This leaf carries the snap blade of an iron thermostat and lets the bimetal lift it. It also carries the 10 A. Datum: rivet axis and the leaf's underside at its clamped root.

- Root: clamped round a 9.2 mm ceramic spigot, between a 13.5 mm ceramic ring below and the setting arm's flat 14 mm root above. Spot welds to the arm take the blade's thrust and pass on the current.
- Front: the blade's 14 mm wide bar, from 34.8 to 38.3 mm out, is welded underneath, its top 1.15 mm below the datum. The blade pulls it toward the rivet with 40 N.
- At 36 mm a ceramic pin bears under the blade and lifts it by up to 2.3 mm. Its 2 mm tip comes through and draws back 1.6 mm.
- A setting arm, 8.6 mm wide, lies above the centre line and reaches down through this leaf about 30 mm out.
- At 10.5 mm the blade's contact jumps up. Stop its 2.3 mm stake 0.55 mm below the datum, adjustably.

250 °C, 200,000 a year.

The setting arm has to pass through, so the leaf becomes a closed frame, 14.5 mm wide round a 10 mm window, with two legs of 2.25 mm. The blade's 40 N puts those legs in compression. With the front propped on the pin, 0.4 mm strip buckles at roughly 100 N; 0.3 mm would buckle near 45 N, which is no margin.

Near the front both legs step down 1.15 mm, so the bar lies flat on the blade for two spot welds. The pull then acts below the legs and keeps the bar down on the pin. A slot clears the pin's tip as it draws back.

From the root a 3 mm wide finger bends down into the window and stops the contact's stake. Bending it sets the gap.

The material is hard 301 strip, blanked and formed with 1.6 mm inner radii, then tempered. Bare legs would have 11 milliohms and give off 1.1 W, so the leaf is silvered once the blade is welded on, before it is welded to the arm.

The model, in FreeCAD:

```python
"""Lever. A closed frame. The blade pulls on the front bar below the legs, and so keeps it down on the push pin."""

import FreeCAD as App
import Part
from FreeCAD import Vector
from math import atan2, cos, radians, sin, tan

push_x = 36
contact_x, anchor_x = 10.5, 34.8  # the two ends of the snap blade's span
corner_r = 1.2
spacer_low = 5
spacer_mid = 3.8
spigot_hole = 9.6
rivet_tail_h = 0.4
terminal_t = 0.8
contact_h = 1
stake_h = 0.6
contact_gap = 0.35  # set to a feeler by bending the lever's back stop
bimetal_t = 0.9
push_hole = 2.2
push_slot = (-2, 0.2)  # the pin's tip draws back 1.6 as the bimetal curls
hard_bend = 4  # inner bend radius of spring strip, in thicknesses
lever_t, lever_w, lever_len, lever_window = 0.4, 14.5, 38.3, 10
step_x, step_angle = 32.4, 35
window_x, backstop_w = 7.6, 3
blade_t = 0.3
weld_d = 1.6
weld_dent = 0.05
weld_pitch = 10.4
bimetal_z = rivet_tail_h
lower_z = bimetal_z + bimetal_t + spacer_low
lever_z = lower_z + terminal_t + spacer_mid
blade_z = lower_z + terminal_t + 2 * contact_h + contact_gap
step_h = lever_z - blade_z - blade_t
lever_line = [(-lever_w / 2 - 1, lever_t / 2), (step_x, lever_t / 2),
              (step_x + step_h / tan(radians(step_angle)), lever_t / 2 - step_h), (lever_len, lever_t / 2 - step_h)]
backstop_line = [(window_x, lever_t / 2), (window_x + 0.6, lever_t / 2), (contact_x - 0.2, lever_t / 2 - step_h + stake_h)]


def strip(line, t, width, inner_radius):
    """A bent strip of one thickness along its middle line."""
    angles = [atan2(z1 - z0, x1 - x0) for (x0, z0), (x1, z1) in zip(line, line[1:])]
    turns = list(zip(angles[:1] + angles, angles + angles[-1:]))  # direction before and after each point
    upper, lower = [], []
    for (x, z), (a, b) in zip(line, turns):
        miter = t / 2 / cos((b - a) / 2)
        dx, dz = -miter * sin((a + b) / 2), miter * cos((a + b) / 2)
        upper.append((x + dx, z + dz))
        lower.append((x - dx, z - dz))
    outline = [Vector(x, -width / 2, z) for x, z in upper + lower[::-1] + upper[:1]]
    body = Part.Face(Part.makePolygon(outline)).extrude(Vector(0, width, 0))
    for i in range(1, len(line) - 1):
        a, b = turns[i]
        inner, outer = (lower[i], upper[i]) if b < a else (upper[i], lower[i])
        for (x, z), r in ((inner, inner_radius), (outer, inner_radius + t)):
            corner = Vector(x, 0, z)
            edge = min(body.Edges, key=lambda e: e.CenterOfMass.distanceToPoint(corner))
            body = body.makeFillet(r, [edge])
    return body


def push_opening(depth):
    """The push pin's slot, alike in lever and blade."""
    x0, x1 = push_x + push_slot[0], push_x + push_slot[1]
    r = push_hole / 2
    outline = Part.Wire([
        Part.LineSegment(Vector(x0, -r, -depth), Vector(x1, -r, -depth)).toShape(),
        Part.Arc(Vector(x1, -r, -depth), Vector(x1 + r, 0, -depth), Vector(x1, r, -depth)).toShape(),
        Part.LineSegment(Vector(x1, r, -depth), Vector(x0, r, -depth)).toShape(),
        Part.Arc(Vector(x0, r, -depth), Vector(x0 - r, 0, -depth), Vector(x0, -r, -depth)).toShape(),
    ])
    return Part.Face(outline).extrude(Vector(0, 0, 2 * depth))


def lever_plan(depth):
    """The lever's outline and openings, depth to either side."""
    window = Part.makeBox(anchor_x - window_x, lever_window, 2 * depth, Vector(window_x, -lever_window / 2, -depth))
    window = window.makeFillet(0.4, [e for e in window.Edges if e.BoundBox.ZLength > depth])

    r = lever_w / 2
    outline = Part.Wire([
        Part.LineSegment(Vector(0, -r, -depth), Vector(lever_len, -r, -depth)).toShape(),
        Part.LineSegment(Vector(lever_len, -r, -depth), Vector(lever_len, r, -depth)).toShape(),
        Part.LineSegment(Vector(lever_len, r, -depth), Vector(0, r, -depth)).toShape(),
        Part.Arc(Vector(0, r, -depth), Vector(-r, 0, -depth), Vector(0, -r, -depth)).toShape(),
    ])
    plan = Part.Face(outline).extrude(Vector(0, 0, 2 * depth))
    corners = [e for e in plan.Edges if e.BoundBox.ZLength > depth and e.CenterOfMass.x > lever_len - 0.01]
    plan = plan.makeFillet(corner_r, corners)

    spigot = Part.makeCylinder(spigot_hole / 2, 2 * depth, Vector(0, 0, -depth))
    return plan.cut(spigot).cut(window).cut(push_opening(depth))


radius = hard_bend * lever_t
# the dents of two spot welds
dents = [
    Part.makeCylinder(weld_d / 2, weld_dent, Vector((anchor_x + lever_len) / 2, y, lever_t - step_h - weld_dent))
    for y in (-weld_pitch / 2, weld_pitch / 2)
]

result = lever_plan(2 * step_h).common(strip(lever_line, lever_t, lever_w + 2, radius))
result = result.fuse(strip(backstop_line, lever_t, backstop_w, radius))  # stops the open contact
for dent in dents:
    result = result.cut(dent)
result = result.removeSplitter()
Part.show(result)
```
